Last gear of a floor robot's side brush, and the post that the brush sits on. Heights are above the floor, on the gear's own axis, in mm.
- Driven by an 11-tooth acetal pinion, module 0.6, at 12.9 centre distance, z = 21.1 to 25.3. Reduction 32:11.
- Just above, a wheel on the pinion's shaft, 9.96 in tip radius, turns from z = 25.3 to 27.3.
- Lower bearing: bronze bush, bore 6, z = 16.8 to 20.8. Upper bearing: hole of 4.7, z = 27.6 to 29.7.
- Housing: 10.5 inside radius.
- The brush slips on from below, between z = 10 and 15.4. It must be driven without slip, and a 2.2 screw from below holds it.
- A jam stalls the motor: 0.38 N·m here until it is switched off. Normal load is under 0.08.
- 50,000 a year.

Gear and post are one piece, so no joint has to carry the torque. PA6 is tough in a jam and runs well against the acetal pinion.

The teeth are 3.9 mm wide. Stalled, they carry 0.38/0.0096 = 40 N. They are shifted in by 0.3 module and only 0.94 mm thick at the root, so their form factor is about 0.22, and the stress there is 40/(3.9 x 0.6 x 0.22) = 78 MPa. That is well above the yield of moist nylon, about 50 MPa: at full stall, a jam can bend or strip the teeth, and the wheel above leaves no room for wider ones. So the main board's designer is asked to limit the motor's current to half its stall value, 1 A, which leaves 0.19 N·m here, over twice the normal load, and 39 MPa. The gear depends on that limit. The tooth roots have a radius of 0.2 mm, because sharp ones would crack first; the pinion's tips stay 0.18 mm off the root circle and clear it. Repeated jams are to be tested even so. At 0.08 N·m it is about 16 MPa.

The post runs at 5.92 mm in the bush and 4.6 mm in the upper hole. Between them it may be only 5.5 mm thick, because the wheel above comes within 2.94 mm of the axis; 0.19 mm remains.

Below the bush it becomes a hexagon, 5 mm across flats, which drives the brush; the screw goes into its end. A core hole from above and a ring groove in the wheel keep the walls even, so the gear shrinks evenly and stays round.

CAD program (build123d, mm):

```python
"""Brush gear. The last gear, with the post on which the side brush sits."""

from math import acos, cos, degrees, pi, radians, sin, sqrt, tan
from build123d import *

DRAFT = 0.6
LEAN = tan(radians(DRAFT))
PILOT_D = 1.75
CLEAR_D = 2.4
SHIFT, BACKLASH = 0.3, 0.2  # in modules
HEX = 5
TOOTH_ROOT_R = 0.2  # sharp roots would crack in a jam
ARM_STAGE = (0.6, 11, 32)  # three times
ARM_FACES, ARM_GEAR_GAP, ARM_GEAR_TOP = (1.6, 2, 3.9), 0.3, 29.2  # the wheels of the three stages widen with their torque


def polar(r, angle, about=(0, 0)):
    return about[0] + r * cos(radians(angle)), about[1] + r * sin(radians(angle))


def disc(d, at=(0, 0)):
    with BuildSketch(mode=Mode.PRIVATE) as sketch:
        with Locations(at):
            Circle(d / 2)
    return sketch.face()


def poly(points, r=0, only=None):
    """A polygon with all its corners rounded by r, or only those with the given numbers."""
    clockwise = sum(a[0] * b[1] - b[0] * a[1] for a, b in zip(points, [*points[1:], points[0]])) < 0
    with BuildSketch(mode=Mode.PRIVATE) as sketch:
        add(Face(Wire.make_polygon(points[::-1] if clockwise else points)))
        if r:
            fillet([sketch.vertices().sort_by_distance(points[k])[0] for k in only] if only else sketch.vertices(), r)
    return sketch.face()


def hexagon(across_flats):
    return poly([polar(across_flats / sqrt(3), 60 * k) for k in range(6)])


def teeth(module, count, phase=0.0):
    """A 20 degree involute spur gear with a tooth at phase; pinions are shifted out and wheels in by the same amount."""
    shift = SHIFT if count < 17 else -SHIFT
    pitch = module * count / 2
    base, root, tip = pitch * cos(radians(20)), pitch - module * (1.2 - shift), pitch + module * (0.9 + shift)
    involute = lambda r: sqrt(max((r / base) ** 2 - 1, 0)) - acos(min(base / r, 1))
    half = lambda r: degrees((pi / 2 + 2 * shift * tan(radians(20)) - BACKLASH / 2) / count + involute(pitch) - involute(r))
    radii = (root, (max(root, base) + tip) / 2, tip)
    edges = []
    for k in range(count):
        a = phase + 360 * k / count
        rise, fall = [polar(r, a - half(r)) for r in radii], [polar(r, a + half(r)) for r in radii[::-1]]
        edges += [Edge.make_three_point_arc(*rise), Edge.make_line(rise[-1], fall[0]), Edge.make_three_point_arc(*fall),
                  Edge.make_line(fall[-1], polar(root, a + 360 / count - half(root)))]
    return Face(Wire(edges))


def prism(sketch, z0, z1, draft=DRAFT, on=Plane.XY, r=0):
    """The sketch drawn from z0 to z1 along the plane's normal, narrowing toward z1 by the draft, and rounded there by r."""
    face = sketch if sketch.normal_at().Z > 0 else -sketch
    solid = extrude(face, abs(z1 - z0), dir=(0, 0, 1), taper=draft, mode=Mode.PRIVATE).solid()
    if r:
        solid = solid.fillet(r, solid.faces().sort_by(Axis.Z)[-1].edges())
    return (solid if z1 > z0 else solid.mirror(Plane.XY)).moved(on.offset(z0).location)


def spun(profile, at=(0, 0), on=Plane.XY, start=0, arc=360):
    """A profile of (radius, height) points, or a sketch of it, turned about the plane's normal."""
    face = profile if isinstance(profile, Face) else poly(profile)
    solid = revolve(face.moved(Plane.XZ.location), Axis.Z, arc, mode=Mode.PRIVATE).solid()
    return solid.moved(on.location * Location((*at, 0), start))


def pad(sketches, z0, z1, draft=DRAFT, on=Plane.XY, mode=Mode.ADD, r=0):
    add([prism(s, z0, z1, draft, on, r) for s in (sketches if isinstance(sketches, list) else [sketches])], mode=mode)


def pocket(sketches, z0, z1, draft=DRAFT, on=Plane.XY, r=0):
    """Cut from the mouth z0 to the floor z1, which meets the sides in a radius r."""
    pad(sketches, z0, z1, draft, on, Mode.SUBTRACT, r)


def holes(places, z0, z1, d=CLEAR_D, draft=0, on=Plane.XY):
    pocket([disc(d, p) for p in places], z0, z1, draft, on)


def turn(profile, at=(0, 0), on=Plane.XY, mode=Mode.ADD):
    add(spun(profile, at, on), mode=mode)


def pilot(at, z0, z1, d=PILOT_D, on=Plane.XY):
    """A cored hole with a lead-in at the mouth z0."""
    way = 1 if z1 > z0 else -1
    return spun([(0, z0), (d / 2 + 0.3, z0), (d / 2 + 0.02, z0 + way * 0.3), (d / 2 + 0.02 - abs(z1 - z0) * LEAN, z1), (0, z1)], at, on)


def pilots(places, z0, z1, d=PILOT_D, on=Plane.XY):
    add([pilot(p, z0, z1, d, on) for p in places], mode=Mode.SUBTRACT)


ARM_WHEEL_TOPS = [ARM_GEAR_TOP - sum(ARM_FACES[:k]) - k * ARM_GEAR_GAP for k in range(3)]
ARM_GEAR_FEET = [top - face for top, face in zip(ARM_WHEEL_TOPS[1:], ARM_FACES[1:])]

foot, top, shoulder = ARM_GEAR_FEET[1], ARM_WHEEL_TOPS[2], ARM_WHEEL_TOPS[1] + 0.2
wheel = teeth(ARM_STAGE[0], ARM_STAGE[2], 180 / ARM_STAGE[2])
wheel = wheel.fillet_2d(TOOTH_ROOT_R, [v for v in wheel.vertices() if Vector(v.X, v.Y).length < ARM_STAGE[0] * ARM_STAGE[2] / 2])  # the corners inside the pitch circle
with BuildPart() as part:
    pad(wheel, foot, top, 0)
    turn([(0, 15.4), (2.96, 15.4), (2.96, 20.85), (4, 20.85), (4, foot), (2.75, top), (2.72, shoulder), (2.3, shoulder), (2.3, 29.2), (2, 29.5), (0, 29.5)])
    turn([(3.9, top), (7, top), (6.95, foot + 2), (3.95, foot + 2)], mode=Mode.SUBTRACT)
    pad(hexagon(HEX + 0.04), 15.4, 10)
    pilots([(0, 0)], 10, 16.5)
    holes([(0, 0)], 29.5, 18, 2.2, DRAFT)

result = part.part
```
